A camera drone stands on two legs. Each leg is a carbon tube that ends above a carbon skid, and this part joins the two. Take the point where their axes cross as datum.

- Leg tube: 22 mm outside with ±0.1 mm tolerance, square to the skid, its end 10 mm from the datum. It must come out again for repair.
- Skid tube: 12 mm outside with ±0.1 mm tolerance, running through, permanently fixed. It is 10 mm inside and 432 mm long, and rests on a 20 mm rubber pad at each end.
- The ground lies 10 mm below the skid's axis; the part must stay clear of it.
- The leg leans 21.5° from upright. A hard landing pushes the skid up with 157 N.
- Outdoor use, on grass and gravel.
- 2,000 a year.

One tube must come out and the other must stay, so the two seats differ. The leg tube sits 22 mm deep in a split sleeve. A slit 16 mm long and two ears let an M3 screw pinch it. The lowest 6 mm of the seat is not slit and cannot open, and in a bore of 22.0 mm a tube of 22.1 mm jams there. So the seat is bored to 22.2 mm, which leaves a 2.1 mm wall; on a 21.9 mm tube the slit then closes by 0.3 × π = 0.94 mm of its 1.5 mm. The skid runs through a 40 mm sleeve bored to 12.3 mm, which leaves a glue gap round a tube of ±0.1 mm.

A funnel leads from the floor of the leg's seat into the skid's bore. Glue goes in through it with the skid already in place.

Injection moulding in PA6-GF30 suits this branched shape at 2,000 a year, and both bores are machined afterwards to take out their draft. Walls are 2.1 mm round the leg tube and 2.05 mm round the skid's bore. The skid sleeve has a radius of 8.2 mm, so on 20 mm pads it stays 1.8 mm off the ground while the skid is straight. In a hard landing it strikes the ground: each end pad pushes with 78.5 N, 187 mm out from the sleeve, and with I = 527 mm⁴ and E of about 100 GPa the skid bends by 78.5 × 187³ / (3 × 100,000 × 527) = 3.2 mm, which is 1.4 mm too much. So the pads' designer is asked for 26 mm pads, which put the ground 13 mm below the skid's axis and leave 1.6 mm. This part stays the same with them. Across the leg, the landing gives 157 × sin 21.5° = 58 N, which the deep seat takes.

The model, in FreeCAD:

```python
"""Tee. With stock and draft: as moulded, before its seats are bored."""

import math

import FreeCAD as App
import Part
from FreeCAD import Vector

CLEAR = {2.2: 2.5, 2.5: 2.9, 3: 3.4, 4: 4.5}
UP = Vector(0, 0, 1)
XY = App.Placement()
XZ = App.Placement(Vector(), App.Rotation(Vector(1, 0, 0), 90))
YZ = App.Placement(Vector(), App.Rotation(Vector(1, 1, 1), 120))
DRAFT = 0.7
TUBE_BOND = 0.3
TUBE_PLAY = 0.2  # of the clamped seat, whose floor end has no slit and must still pass a tube of +-0.1

STRUT_D = 22
SKID_D = 12
TEE_FLOOR = 10
TEE_H = 32
TEE_HALF = 20
TEE_WALL = 2.2
TEE_SLIT = 1.4
TEE_PINCH = (-16.5, 27)


def rod(d, z0, z1, at=(0, 0), on=XY, draft=0):
    """A round boss or bore, d across at z0; with draft it narrows toward z1."""
    height = abs(z1 - z0)
    radii = [d / 2, d / 2 - height * math.tan(math.radians(draft))][::1 if z1 > z0 else -1]
    base = Vector(at[0], at[1], min(z0, z1))
    if draft:
        shape = Part.makeCone(*radii, height, base, UP)
    else:
        shape = Part.makeCylinder(d / 2, height, base, UP)
    return shape.transformed(on.toMatrix())


def outline(x0, x1, y0, y1, z, radius=0):
    """A rectangle with rounded corners."""
    if not radius:
        return Part.makePolygon([Vector(x, y, z) for x, y in ((x0, y0), (x1, y0), (x1, y1), (x0, y1), (x0, y0))])
    centres = [
        (x1 - radius, y1 - radius),
        (x0 + radius, y1 - radius),
        (x0 + radius, y0 + radius),
        (x1 - radius, y0 + radius),
    ]
    arcs = [Part.makeCircle(radius, Vector(x, y, z), UP, 90 * i, 90 * i + 90) for i, (x, y) in enumerate(centres)]
    edges = []
    for arc, following in zip(arcs, arcs[1:] + arcs[:1]):
        start = arc.valueAt(arc.LastParameter)
        end = following.valueAt(following.FirstParameter)
        edges += [arc, Part.LineSegment(start, end).toShape()]
    return Part.Wire(edges)


def prism(x0, x1, y0, y1, z0, z1, radius=0, on=XY, draft=0):
    """A rectangular block that narrows from z0 toward z1."""
    inset = abs(z1 - z0) * math.tan(math.radians(draft))
    near = outline(x0, x1, y0, y1, z0, radius)
    far = outline(x0 + inset, x1 - inset, y0 + inset, y1 - inset, z1, radius - inset if radius else 0)
    return Part.makeLoft([near, far], True, True).transformed(on.toMatrix())


def turned(profile):
    points = [Vector(x, 0, z) for x, z in profile]
    return Part.Face(Part.makePolygon(points + points[:1])).revolve(Vector(0, 0, 0), UP, 360)


def tee_socket(bore=STRUT_D + TUBE_PLAY, draft=0):
    """The strut's seat in the tee, with the slit."""
    floor = bore / 2 - (TEE_H - TEE_FLOOR) * math.tan(math.radians(draft))
    room = turned([(0, 2), (5, 2), (STRUT_D / 2 - 1.2, TEE_FLOOR), (floor, TEE_FLOOR), (bore / 2, TEE_H), (0, TEE_H)])
    half = TEE_SLIT / 2 + 0.1
    slit = prism(-24, 0, -half, half, TEE_H, 16, draft=DRAFT)
    return room.fuse(slit).removeSplitter()


def tee_bore(stock):
    """The radius of the skid's bore at its mouths."""
    return (SKID_D + TUBE_BOND - stock) / 2


stock = 0
draft = 0

sleeve, cross = STRUT_D / 2 + TEE_WALL, SKID_D / 2 + TEE_WALL
tee = turned([(0, 0), (cross - 0.6, 0), (sleeve, TEE_FLOOR - 1), (sleeve, TEE_H), (0, TEE_H)])
tee = tee.fuse(rod(2 * cross, -TEE_HALF, TEE_HALF, on=YZ)).removeSplitter()
x, z = TEE_PINCH
for face in (4, -4):
    tee = tee.fuse(prism(x - 4.2, x + 7, z - 4.2, z + 4.2, 0, face, radius=2, on=XZ, draft=2))
tee = tee.cut(tee_socket(STRUT_D + TUBE_PLAY - stock, draft))
for end in (TEE_HALF, -TEE_HALF):
    tee = tee.cut(rod(2 * tee_bore(stock), end, 0, on=YZ, draft=draft))
tee = tee.cut(rod(CLEAR[3], -4, 4, TEE_PINCH, on=XZ))

result = tee.removeSplitter()
Part.show(result)
```
